A three-phase motor winding in star has two parallel paths a phase, so six coil ends meet at the star point. This part joins them.

- The ends stand parallel to the motor's axis at radius 73.4 mm, at 0°, 30°, 120°, 150°, 240° and 270°. In that order they belong to phases W, V, U, W, V, U.
- Each brings 16.4 A continuously and 42 A for 3 s.
- Each is crimped in a copper sleeve, 2.6 mm outside and 5 mm long, which is soldered into this part beforehand.
- Other coils' ends pass by at radius 72.3 mm and more and must not be touched.
- Insulating films, 110 to 136 mm across, lie above and below and should cover the long run between the ends.
- 12,000 a year, in warm air inside the motor

The order of the phases keeps the currents small. Going round an open arc, the sum of the ends passed so far is never more than one path's current, 16.4 A. Copper strip of 8 x 1 mm carries that at 2.05 A/mm², and 42 A at 5.25 A/mm².

So the bar is an arc of 270° and not a closed ring. Its middle line has a radius of 61 mm, and its edges at 57 and 65 mm stay under the films. That also keeps it more than 6 mm inside the coil ends that only pass by.

Six tabs, 4.8 mm wide, reach out to the ends that it joins. Each has a 2.7 mm hole, which leaves 0.05 mm round the sleeve for solder and about 1 mm of copper outside it.

The part is flat, so it is pierced and blanked from strip in one die.

The model, in build123d:

```python
"""Star bar, flat on z = 0, with the motor's axis along z. The first coil end, at 0° in the brief, lies at 112.8° from the x axis here."""

import math
from build123d import *

TEETH = 12
TOOTH_W = 16
SLOT_TO = 72
LINER_T = 0.25
WIRE_PITCH = 1.85
TAIL_JOG = 2  # the coil's end steps out so far from its first turn
BAR_T = 1
BAR_R = 61
BAR_W = 8
TAB_W = 4.8
SLEEVE_HOLE = 2.7
LUG = (70.5, 62.4, 7, 2.6)  # radius, angle from the bar's first tooth, width, hole
STAR_TEETH = (1, 2, 5, 6, 9, 10)
TOOTH_ANGLE = 360 / TEETH


def polar(radius, angle):
    return radius * math.cos(math.radians(angle)), radius * math.sin(math.radians(angle))


def turned(point, angle):
    return polar(math.hypot(*point), math.degrees(math.atan2(point[1], point[0])) + angle)


def wire_place(layer, row, side):
    return side * (TOOTH_W / 2 + LINER_T + WIRE_PITCH * (layer + 0.5)), SLOT_TO - LINER_T - WIRE_PITCH * (row + 0.5)


COIL_START = (wire_place(0, 0, 1)[0], wire_place(0, 0, 1)[1] + TAIL_JOG)


def bar_outline(tail, teeth, lug=False):
    """An arc of flat copper, with a tab out to that tail of each of these coils."""
    ends = [(turned(tail, TOOTH_ANGLE * k), TAB_W, SLEEVE_HOLE) for k in teeth]
    first = math.degrees(math.atan2(ends[0][0][1], ends[0][0][0]))
    ends += [(polar(LUG[0], 90 + LUG[1]), *LUG[2:])] * lug
    with BuildSketch() as outline:
        SlotArc(Edge.make_three_point_arc(*[polar(BAR_R, first + TOOTH_ANGLE * (teeth[-1] - teeth[0]) * f) for f in (0, 0.5, 1)]), BAR_W)
        for (x, y), width, hole in ends:
            radius, angle = math.hypot(x, y), math.degrees(math.atan2(y, x))
            with Locations(polar((radius + BAR_R) / 2, angle)):
                SlotCenterToCenter(radius - BAR_R, width, angle)
            with Locations((x, y)):
                Circle(hole / 2, mode=Mode.SUBTRACT)
    return outline.sketch


with BuildPart() as bar:
    extrude(bar_outline(COIL_START, STAR_TEETH), BAR_T)

result = bar.part
```
